Fibre plugs are shipped and stored with polished tips that must stay free of dust. Each needs a cover that comes off with two fingers and goes on again. Measured from the plug's nose face:
- The ferrule is 1.249 mm in diameter and its tip stands 1.8 mm out in front. Nothing may touch the polished face.
- The ferrule's carrier has a flat face, 1.9 mm across, 3.15 mm inside the nose.
- The nose opening round the ferrule is 3.1 mm wide and 3.4 mm deep, in a frame 4.47 mm square.
- Air trapped ahead of the ferrule must be able to escape.
- The only load is handling; the cover must not drop off by itself.
- V-0 plastic, -20 to 70 °C, and 1,000,000 covers a year.

A soft cover can grip the ferrule without marking it, so this is a V-0 elastomer, moulded in a straight pull.

The grip comes from three flats in a 1.4 mm blind bore. They lie on a 1.05 mm circle, so each is pressed back 0.1 mm by the ferrule, and air leaves between them. A cone at the mouth leads the ferrule in.

The cap is 7.15 mm long and comes to rest on the carrier's face. The bore's floor then lies 0.8 mm ahead of the polished tip.

Outside, the body is 2.95 mm and tapers inward, so it clears the nose opening and only the ferrule holds it. A flange 4.5 mm wide and 0.7 mm thick stands 3.3 mm ahead of the nose, where fingertips can get behind it. The mould parts at the flange and is gated at its rim.

The part in CadQuery (millimetres):

```python
"""Dust cap. z runs from the flange's outer face toward the plug, whose nose face lies at z = 4."""

from math import radians, tan
import cadquery as cq

DRAFT = tan(radians(0.6))
CATCH_X = 8.6
FERRULE_OUT = 4.95
TIP_X = CATCH_X - 10.4
HOLDER_X = TIP_X + FERRULE_OUT
CAP_X, CAP_D, CAP_FLANGE_D, CAP_FLANGE_L = -4, 2.95, 4.5, 0.7
CAP_L, CAP_BORE, CAP_GRIP_D, CAP_FLOOR = HOLDER_X - CAP_X, 1.4, 1.05, 1.4


def turned(*outline):
    """A solid of revolution about z from (diameter, z) corners."""
    return (
        cq.Workplane("XZ")
        .polyline([(d / 2, z) for d, z in outline])
        .close()
        .revolve(360, (0, 0, 0), (0, 1, 0))
    )


neck = CAP_FLANGE_L + 0.5
cap = turned((0, 0), (CAP_FLANGE_D, 0), (CAP_FLANGE_D, CAP_FLANGE_L), (CAP_D + 0.3, neck - 0.3), (CAP_D, neck),
             (CAP_D - 2 * DRAFT * (CAP_L - neck), CAP_L), (CAP_BORE + 0.2, CAP_L), (CAP_GRIP_D - 0.1, CAP_L - 1), (0, CAP_L - 1))
cap = cap.faces("<Z").edges().fillet(0.2)

# three flats grip the ferrule, and the air leaves between them
floor = cq.Workplane("XY", origin=(0, 0, CAP_FLOOR))
grip = floor.polygon(3, 2 * CAP_GRIP_D).extrude(CAP_L)  # a triangle is twice as wide over its corners as over its flats
bore = floor.circle(CAP_BORE / 2).extrude(CAP_L).intersect(grip)

result = cap.cut(bore)
```
